- Cools a switch chip of 5 W in a vented, fanless case. Air inside reaches about 65 °C and drifts at about 0.1 m/s along x; the chip may reach 105 °C.
- Datum: chip centre, on the board's top.
- The chip is 27 mm square and 2.6 high, with a 0.5 mm soft pad on it.
- Four sprung push pins go through 3.1 mm holes in the board at x ±20, y ±19.2. Springs 5 mm across and heads of 5.5 press on the sink with 8.9 N each.
- Room: x ±60, y ±27, up to 33 above the board.
- It must stay on its chip when the unit is knocked.
- 30,000 a year; six smaller chips nearby need sinks too.

Slow air needs wide gaps and much surface. The sink is extruded in aluminium 6063, sawn to 96 mm, drilled and black anodised. Its eight fins run along the draught, 1.3 mm thick with 4.7 mm between the inner ones. They give 8 x 2 x 21.5 x 96 mm = 330 cm². The chip's temperature remains to be tested.

The outermost gap on each side is widened to 7.1 mm, which takes the 5.5 mm pin heads. The holes lie in these gaps, so no fin has to be milled away. The same section, cut shorter, can serve the smaller chips with one extrusion die.

The base is 2.5 mm thick and the whole 24 mm high, so the top is 27.1 mm above the board. The sink weighs 344 mm² x 96 mm x 0.0027 g/mm³ = 89 g. Four springs give 35.6 N, which holds it down to about 40 g.

The part in FreeCAD (millimetres):

```python
"""Large sink. The origin is over the chip's centre, on the sink's underside, 3.1 above the board's top."""

import FreeCAD as App
import Part
from FreeCAD import Vector

LARGE_SINK = (96, [-20, 20])
SINK_BASE, SINK_H, FIN, FIN_PITCH, FIN_ROOT, INNER_FINS, PIN_GAP = 2.5, 24, 1.3, 6, 0.8, 3, 8.4
PIN_HOLE = 3.1


def sink_pins(sink):
    return [(x, s * ((INNER_FINS - 0.5) * FIN_PITCH + PIN_GAP / 2)) for x in sink[1] for s in (-1, 1)]


def sink_outline():
    """Corners of the extrusion."""
    inner = [(k + 0.5) * FIN_PITCH for k in range(INNER_FINS)]
    fins = sorted(s * x for x in inner + [inner[-1] + PIN_GAP] for s in (-1, 1))
    comb = [p for x in fins for p in ((x - FIN / 2, SINK_BASE), (x - FIN / 2, SINK_H), (x + FIN / 2, SINK_H), (x + FIN / 2, SINK_BASE))]
    return [(comb[0][0], 0), *comb[1:-1], (comb[-1][0], 0)]


def long_edges(shape, heights):
    """Edges along X at the given heights."""
    return [
        e
        for e in shape.Edges
        if e.BoundBox.XLength > 1 and any(abs(e.CenterOfMass.z - z) < 1e-4 for z in heights)
    ]


sink = LARGE_SINK

points = [Vector(-sink[0] / 2, y, z) for y, z in sink_outline()]
body = Part.Face(Part.makePolygon(points + points[:1])).extrude(Vector(sink[0], 0, 0))
body = body.makeFillet(FIN_ROOT, long_edges(body, [SINK_BASE]))
body = body.makeFillet(0.5, long_edges(body, [0, SINK_H]))
pin_holes = [Part.makeCylinder(PIN_HOLE / 2, SINK_BASE, Vector(x, y, 0)) for x, y in sink_pins(sink)]

result = body.cut(pin_holes)
Part.show(result)
```
